Boiling oil in a diffusion pump throws up droplets that must not reach the nozzles. A baffle above the oil turns them back and lets the vapour by.

- It lies level, its underside 80 mm above the boiler floor, inside a round aluminium wall of 186 mm inside radius.
- An aluminium tube of 90 mm outside rises through its centre. The tube and the bell on its foot weigh 1.4 kg, and nothing else bears them. The bell's rim must hang 1.5 mm above the floor.
- The stack's opening above has a radius of 163 mm. At least 80% of it should be shaded from below.
- The nozzles fed past the baffle have 13,900 mm² of throat. The passage should be at least twice that.
- It works in vacuum and silicone oil vapour at about 230 °C.
- Make 150 a year.

A flat plate can do both jobs here, shading the oil and carrying the tube. I laser-cut it from 2 mm 3003 aluminium, which welds to its aluminium neighbours. It needs no bends.

The disc has a radius of 150. With the tube in its middle it shades 150² / 163² = 85% of the opening above.

Vapour passes round the outside, through a ring 36 wide. Less the arms, that is π (186² - 150²) - 3 x 60 x 36 = 31,500 mm², about 2.3 times the nozzles' throats.

Three arms, 60 wide, cross the ring to the wall. With the disc's own weight each bears about 6 N over 36 mm, so its bending stress is 6 x 36 / (60 x 2² / 6) = 5.4 MPa. The width is needed: the welds leave the 3003 soft, and at 230 °C soft 3003 bears only about 7 MPa for years. Arms 25 wide would be stressed to 6 x 36 / (25 x 2² / 6) = 13 MPa; they would creep and let the bell sink towards the floor. Three points also hold the tube upright and the bell at its height.

The arms end 0.2 short of the wall, and the centre hole is 0.3 larger than the tube. The plate therefore slides in freely, and the gaps are still small enough to weld.

The model, in OpenSCAD:

```openscad
// Splash baffle. Its underside is at z = 0, which lies 80 above the boiler floor.

$fn = 360;

JET_T = 2;
JETS = [[187, 448], [157, 640], [121, 830], [47, 1068]]; // the first number is the radius of the wall round the baffle, to the middle of its sheet; the rest are not used here
CENTRE_D = 90;
SPLASH_R = 150;
SPLASH_ARM = 60; // narrow arms would creep under the tube and its bell
BASE_R = JETS[0][0];

module baffle() {
    linear_extrude(JET_T)
        difference() {
            intersection() {
                union() {
                    circle(SPLASH_R);
                    for (a = [0, 120, 240])
                        rotate(a)
                            translate([SPLASH_R, 0])
                                square([SPLASH_R, SPLASH_ARM], center = true);
                }
                circle(BASE_R - JET_T / 2 - 0.2);
            }
            circle(CENTRE_D / 2 + 0.15);
        }
}

baffle();
```
